Floor of the goods bay in a delivery robot, and base for the electronics ahead of it. Two a year, indoors. Datum: robot centreline over the drive axle, y rearward; mm.

- Rails below, 30 wide: sides at x = ±290, cross rails at y = -565, -440, -130 and 175. Front corners round at 45.
- Goods: 1,200 N, spread over y = -389 to 215, 560 wide. Crates slide in from a door at y = 237.
- Opening for a flush hatch, which is itself cut 0.5 smaller all round: 300 wide, y = -420 to -121; front lip 224 wide to y = -440; rear notch 120 wide to y = -139.
- M8 bolts at (±130, -440); M5 at (±290, -480) and (±290, 120).
- Electronics tray: M4 standoffs at x = -48 and 248, y = -535 and -465. It needs air from below.
- Cable grommet: 50 hole at (-90, -502).

A crate must slide over this floor, so nothing may stand up in the bay. That asks for a sheet thick enough to sink a screw head: M4 countersunk heads are 2.5 high, and 3 mm takes them.

The same 3 mm carries the goods. Spread out, they press with about 3,550 Pa. Over the 305 between two cross rails a simply supported strip sees 28 MPa and sags 2.6. I use 6061-T6, laser cut.

The plate runs back to y = 236, 1 short of the door, so no gap catches a crate. It stops 6 inside the side rails' outer faces, with front corners of 43 that follow the frame.

The hatch opening leaves a tongue 120 wide over the middle rail. Two screws hold the tongue there and leave the rail free on both sides of it for the hatch's own. Ten countersunk screws in all reach the rails. A window 250 wide lets air up to the electronics; a second, 120 wide, lies beyond the cable hole.

The model, in CadQuery:

```python
"""Deck plate. It reaches back to the door."""

import cadquery as cq

SIDES = (1, -1)  # left, right
CLEAR = {3: 3.4, 4: 4.5, 5: 5.5, 6: 6.6, 8: 9}  # clearance holes, ISO 273 medium
TUBE_X = 130
DECK_X = 290
DECK_FRONT = -580
DECK_CORNER = 45
DECK_T = 3
POST_Y = -440
MIDDLE_Y = -130
UPRIGHT_Y = 175
DECK_BOLTS = [(s * TUBE_X, POST_Y) for s in SIDES]
DECK_SCREWS = [(s * 230, y) for y in (DECK_FRONT + 15, MIDDLE_Y, UPRIGHT_Y) for s in SIDES] + [(s * 40, y) for y in (MIDDLE_Y, UPRIGHT_Y) for s in SIDES]
HATCH_HALF = 150
HATCH_FRONT = POST_Y + 20
HATCH_REAR = MIDDLE_Y + 9
HATCH_LIP_HALF = 112
TONGUE_HALF, TONGUE_FRONT = 60, MIDDLE_Y - 9  # plate and hatch interlock on the middle rail, so that both are screwed to it
SUNK_HOLE, SUNK_HEAD, DECK_WINDOWS = 5, 9, [(250, 100), (120, -195)]  # for M4 to ISO 10642; width and place of the two windows, the first under the electronics tray
DECK_HOLE = (-90, -502)
DECK_HOLE_D = 50
STANDOFF_D = {3: 4.2, 4: 7.1}  # self-clinching standoffs and their holes
SIGNAL_AT = (100, -490)
SIGNAL_HOLES = [(s * 148, y) for s in SIDES for y in (-45, 25)]
COVER_REAR = 240
PANEL_T = 3
FRAME_X = DECK_X
FRAME_REAR = COVER_REAR - PANEL_T
FRAME_SCREW_YS = (-480, 120)


def mirrored(half):
    """An outline that is symmetric about x = 0, from its right half."""
    return [*half, *[(-x, y) for x, y in reversed(half)]]


FRAME_SCREWS = [(s * FRAME_X, y) for s in SIDES for y in FRAME_SCREW_YS]
SIGNAL_POSTS = [(SIGNAL_AT[0] + x, SIGNAL_AT[1] + y) for x, y in SIGNAL_HOLES]

hatch = (
    cq.Workplane("XY")
    .polyline(mirrored([
        (HATCH_LIP_HALF, POST_Y),
        (HATCH_LIP_HALF, HATCH_FRONT),
        (HATCH_HALF, HATCH_FRONT),
        (HATCH_HALF, HATCH_REAR),
        (TONGUE_HALF, HATCH_REAR),
        (TONGUE_HALF, TONGUE_FRONT),
    ]))
    .close()
    .extrude(DECK_T)
    .edges("|Z")
    .fillet(3)
)

sheet = (
    cq.Workplane("XY")
    .polyline(mirrored([(DECK_X + 9, DECK_FRONT + 2), (DECK_X + 9, FRAME_REAR - 1)]))
    .close()
    .extrude(DECK_T)
    .edges("|Z").edges("<Y").fillet(DECK_CORNER - 2)
    .edges("|Z").edges(">Y").fillet(3)
    .cut(hatch)
)
for width, x in DECK_WINDOWS:
    window = (
        cq.Workplane("XY")
        .center(x, DECK_HOLE[1])
        .rect(width, 80)
        .extrude(DECK_T)
        .edges("|Z")
        .fillet(12)
    )
    sheet = sheet.cut(window)

holes = [(DECK_BOLTS, CLEAR[8]), (FRAME_SCREWS, CLEAR[5]), (SIGNAL_POSTS, STANDOFF_D[4]), ([DECK_HOLE], DECK_HOLE_D)]
for places, d in holes:
    sheet = sheet.faces(">Z").workplane(origin=(0, 0, DECK_T)).pushPoints(places).hole(d)

result = (
    sheet.faces(">Z")
    .workplane(origin=(0, 0, DECK_T))
    .pushPoints(DECK_SCREWS)
    .cskHole(SUNK_HOLE, SUNK_HEAD, 90)
)
```
